A delivery robot's 7 kg battery enters from below through its chassis plate. This part holds the pack in place from above. 1,000 a year.

Datum: middle of the pack, top face of the plate; y points to the rear.

- Pack: 170 (x) × 228 (y) mm, from 3 mm below the datum to 112 above. A foam pad, 6 mm thick and pressed to 4, lies on top.
- Plug at the pack's rear end: 44 mm wide, 35 to 49 high; keep it free.
- M4 screws from below: four at (±99,±70), which also carry pack and tray (8 kg), and two at (±99,0). They need threads here.
- Three adhesive cable clips, 10 mm square, on each flank at y = 79, heights 70, 84 and 98.
- Room: x ±118, y ±125, height 122. Beyond x = ±95 a shelf's lips leave only 114 of height, and beyond x = ±100 the front castors take all that lies ahead of y = -85.
- Worst load: robot laid on its front or back, 69 N from the pack's end.
- Dry interior.

The pack has to be held on five sides, with its plug free, and the screws need threads that can't be reached from above. I cut one cross-shaped blank from 1.5 mm galvanised sheet and bend it into a hat. It needs no weld and no paint.

The walls stand 0.5 mm off the pack. The roof lies 116 mm up, which presses the pad to 4 mm. The hat is 170 mm long, enough for the outer screws at ±70 and the clips at 79.

Fore and aft, a 50 mm tongue runs on from the roof at each end and turns down by 24 mm. It ends well above the plug. If the pack's 69 N bears on the very tip of one lip, the bend sees 69 × 22.5 / 18.8 = 83 MPa, below the sheet's yield of about 140 MPa.

The feet are 20 mm wide and have six 5.4 mm holes for pressed-in M4 nuts.

The model, in FreeCAD:

```python
"""Battery guard."""

import math
import FreeCAD as App
import Part
from FreeCAD import Vector


def pairs(*places):
    """Each place with its mirror image across x = 0."""
    return [(side * x, *rest) for x, *rest in places for side in (1, -1)]


def grid(x, y, about=(0, 0)):
    """The four corners at x and y from a middle."""
    return [(about[0] + a, about[1] + b) for a, b in pairs((x, -y), (x, y))]


CLINCH_NUT_D = 5.4
PLATE_T = 3
SHEET_T = 1.5
BATTERY = (170, 228, 115)
BATTERY_Y = -44
BATTERY_PAD, PAD_SQUEEZE = (60, 150, 6), 2
GUARD_H = BATTERY[2] - PLATE_T + BATTERY_PAD[2] - PAD_SQUEEZE
GUARD_L, GUARD_FOOT, GUARD_LIP, GUARD_TONGUE = 170, 20, 24, 50
TRAY_SCREWS, GUARD_SCREWS = grid(99, 70, (0, BATTERY_Y)), pairs((99, BATTERY_Y))  # all go into nuts on the guard's feet
GUARD_X = BATTERY[0] / 2 + 0.5 + SHEET_T


def outline(points, across):
    """A closed upright face through the points; a third number rounds that corner."""
    corners = [across * p[0] + Vector(0, 0, p[1]) for p in points]
    bends = []
    for k, corner in enumerate(corners):
        radius = points[k][2] if len(points[k]) > 2 else 0
        if radius > 0:
            back = (corners[k - 1] - corner).normalize()
            ahead = (corners[(k + 1) % len(corners)] - corner).normalize()
            half = back.getAngle(ahead) / 2
            inward = (back + ahead).normalize()
            reach = radius / math.tan(half)
            middle = corner + inward * (radius / math.sin(half) - radius)
            bends.append((corner + back * reach, middle, corner + ahead * reach))
        else:
            bends.append((corner,))
    edges = []
    for bend, following in zip(bends, bends[1:] + bends[:1]):
        if len(bend) == 3:
            edges.append(Part.Arc(*bend).toShape())
        edges.append(Part.LineSegment(bend[-1], following[0]).toShape())
    return Part.Face(Part.Wire(edges))


def beside(line, distance):
    """The open line moved to its left; its ends stay on their level, or on their upright if the line ends level."""
    points = [Vector(*p[:2]) for p in line]
    ways = [(b - a).normalize() for a, b in zip(points, points[1:])]
    moved = []
    for k, point in enumerate(points):
        a, b = ways[max(k - 1, 0)], ways[min(k, len(ways) - 1)]
        shift = Vector(-a.y - b.y, a.x + b.x, 0) * (distance / (1 + a.dot(b)))
        if k in (0, len(ways)) and abs(a.y) > 0.1:
            shift = Vector(-distance / a.y, 0, 0)
        radius = max(line[k][2] - math.copysign(1, a.cross(b).z) * distance, 0) if len(line[k]) > 2 else 0
        moved.append(((point + shift).x, (point + shift).y, radius))
    return moved


def strip(line, thickness):
    """The section of a wall or a bent sheet that lies to the left of the line."""
    return [*line, *beside(line, thickness)[::-1]]


def holes(depth, *patterns):
    """The round holes up from z = 0: each pattern is a diameter and its places."""
    return [Part.makeCylinder(d / 2, depth, Vector(x, y, 0)) for d, places in patterns for x, y in places]


def bent(line, thickness, radius):
    """The section of a sheet that lies left of the line, with that inside radius at each bend."""
    points = [Vector(*p) for p in line]
    turns = [(b - a).cross(c - b).z for a, b, c in zip(points, points[1:], points[2:])]
    line = [line[0], *[(*p, radius + thickness * (turn > 0)) for p, turn in zip(line[1:], turns)], line[-1]]
    return strip(line, thickness)


wall, top, end = GUARD_X, GUARD_H + SHEET_T, BATTERY[1] / 2 + 0.5 + SHEET_T

hat = [(wall + GUARD_FOOT, SHEET_T), (wall, SHEET_T), (wall, top), (-wall, top), (-wall, SHEET_T), (-wall - GUARD_FOOT, SHEET_T)]
section = outline(bent(hat, SHEET_T, SHEET_T), Vector(1, 0, 0))
guard = section.translated(Vector(0, -GUARD_L / 2, 0)).extrude(Vector(0, GUARD_L, 0))

tongue = [(end, top - GUARD_LIP), (end, top), (-end, top), (-end, top - GUARD_LIP)]
section = outline(bent(tongue, SHEET_T, SHEET_T), Vector(0, 1, 0))
guard = guard.fuse(section.translated(Vector(-GUARD_TONGUE / 2, 0, 0)).extrude(Vector(GUARD_TONGUE, 0, 0))).removeSplitter()

guard = guard.cut(holes(SHEET_T, (CLINCH_NUT_D, [(x, y - BATTERY_Y) for x, y in TRAY_SCREWS + GUARD_SCREWS])))

result = guard
Part.show(result)
```
